Please design the soft cover for the fingertips of a robotic hand, four to a hand and eight a year. It spans the last joint and gives the grip.

Datum: that joint's pin, z toward the tip, palm side −y. The joint is 14.2 mm across and bends 65 degrees toward −y; the cover must not hold it back. Beyond it the tip bone tapers to 13.2 mm across at z = 21.6 and ends in a dome at z = 29.5. The bone before the joint is 14.5 mm across. It has a groove from z = −17.5 to −10.5, 12.5 mm across at its floor and centred 0.4 mm toward the palm. Another cover fills the groove's half below z = −14.

Fingers stand 19.5 mm apart and must not rub. Beside this cover the next finger's is up to 18.3 mm across. The hand holds objects up to 0.5 kg, indoors. The cover has to come off by hand, so that the tendon can be reached.

It must grip at both ends and stay slack between them, so the wall varies along its length. Silicone gives friction and stretch. It is pressed in a split mould round a core, and one mould makes all four.

Over the tip the inside narrows from 12.9 mm across at z = 11 to 12.4 mm at z = 21.7, 0.4 to 0.5 mm a side under the bone, so it grips. The end is 1.9 mm thick.

For 8 mm each side of the pin the wall thins to about 0.9 mm. The inside there is 15.4 mm, 0.6 mm a side clear of the joint, so it folds without holding back the finger.

The open end carries an inward bead 3 mm long, 11.7 mm across inside, which snaps into the groove. It is thickest at the back, like the groove. The cover ends at z = −13.95, leaving a fine seam to its neighbour.

Outside it is at most 17.5 mm across as moulded, and about 18.1 mm once stretched over the bone. Beside the next finger's 18.3 mm that leaves 19.5 − (18.1 + 18.3) / 2 = 1.3 mm, so they don't rub. It pulls off without tools.

The model, in CadQuery:

```python
"""Tip skin."""

import math
import cadquery as cq

MIDDLE_L, TIP_L = 28, 31
FOLD_L, FOLD_WALL = 8, 0.9  # a skin is thin and loose this far each side of a pin
BEAD_L, BEAD_DEPTH, BEAD_SHIFT = 3.5, 1, 0.4  # sleeve and tip end in beads that lie in one groove, deepest at the back
BONE_W, SKIN, SKIN_GRIP, SEAM_GAP, FULL = (15.8, 14.8, 14.2), 1.5, 0.4, 0.1, 3  # bone across at the three joints


def polar(r, angle):
    return r * math.cos(math.radians(angle)), r * math.sin(math.radians(angle))


def section(z, x0, x1, y0, y1, n):
    """A rounded outline across z. n: 2 is an ellipse, 6 nearly square."""
    x, y, edges = (x0 + x1) / 2, (y0 + y1) / 2, []
    for high in (y1 - y, y0 - y):
        turns = [k * math.pi / 400 for k in range(401)]
        fine = [
            cq.Vector(
                x + (x1 - x) * math.copysign(abs(math.cos(t)) ** (2 / n), math.cos(t)),
                y + high * (math.sin(t) ** (2 / n) if 0 < k < 400 else 0),
                z,
            )
            for k, t in enumerate(turns)
        ]
        run = [0]
        for a, b in zip(fine, fine[1:]):
            run.append(run[-1] + (b - a).Length)
        points = [fine[0]]
        for k in range(1, 12):
            s = run[-1] * k / 12
            i = sum(r <= s for r in run) - 1
            points.append(fine[i] + (fine[i + 1] - fine[i]) * ((s - run[i]) / (run[i + 1] - run[i])))
        points.append(fine[-1])
        ways = [cq.Vector(0, math.copysign(run[-1] / 12, way * high), 0) for way in (1, -1)]
        edges.append(cq.Edge.makeSpline(points, tangents=ways, parameters=list(range(13)), scale=False))
    return cq.Wire.assembleEdges(edges)


def even(rows, count):
    """Rows at even steps, on curves that pass through the given ones and never overshoot them."""
    steps = [math.hypot(b[0] - a[0], max(abs(v - u) for u, v in zip(a[1:5], b[1:5]))) for a, b in zip(rows, rows[1:])]
    rates = [[(v - u) / h for u, v in zip(a, b)] for a, b, h in zip(rows, rows[1:], steps)]
    slopes = [rates[0], *([2 * p * q / (p + q) if p * q > 0 else 0 for p, q in zip(a, b)] for a, b in zip(rates, rates[1:])), rates[-1]]
    out = []
    for i in range(count):
        s, k = i * sum(steps) / (count - 1), 0
        while k < len(steps) - 1 and s > steps[k]:
            s, k = s - steps[k], k + 1
        t, h = s / steps[k], steps[k]
        out.append([
            (1 + 2 * t) * (1 - t) ** 2 * a + t * (1 - t) ** 2 * h * p + t * t * (3 - 2 * t) * b + t * t * (t - 1) * h * q
            for a, b, p, q in zip(rows[k], rows[k + 1], slopes[k], slopes[k + 1])
        ])
    return out


def loft(rows, ruled=False):
    """A solid through rows (z, x0, x1, y0, y1, n)."""
    return cq.Workplane(obj=cq.Solid.makeLoft([section(*row) for row in rows], ruled))


def round_row(z, across, y=0):
    return z, -across / 2, across / 2, y - across / 2, y + across / 2, FULL


def bead_row(z, grow=0.0):
    return round_row(z, sum(BONE_W[1:]) / 2 - 2 * BEAD_DEPTH + 2 * grow, y=-BEAD_SHIFT)


def dome_rows(end, across):
    """Rows that close a digit, that wide, in a dome at end."""
    rise = 0.6 * across
    return [
        (*round_row(end - rise + rise * s / math.sin(math.radians(82)), across * c)[:5], FULL - 0.9 * s)
        for c, s in (polar(1, a) for a in (0, 20, 40, 55, 70, 82))
    ]


# the origin is on the pin that the skin bends round
w1, w2 = (w + 2 * SKIN for w in BONE_W[1:])
end, waist, tight = MIDDLE_L / 2 - SEAM_GAP / 2, (w1 + w2) / 2, 2 * (SKIN + SKIN_GRIP)

outside = loft(even([round_row(-end, waist), round_row(10, w2), *dome_rows(TIP_L, w2 - 0.6)], 22))

core = loft(
    [
        bead_row(-end - 3, -SKIN_GRIP),
        bead_row(-end + BEAD_L - 0.5, -SKIN_GRIP),
        round_row(-end + BEAD_L, waist - tight),
        round_row(-FOLD_L, w2 - 2 * FOLD_WALL),
        round_row(FOLD_L, w2 - 2 * FOLD_WALL),
        round_row(FOLD_L + 3, w2 - 0.5 - tight),
        *dome_rows(TIP_L - SKIN - SKIN_GRIP, BONE_W[2] - 1 - 2 * SKIN_GRIP),
    ],
    ruled=True,
)

result = outside.cut(core)
```
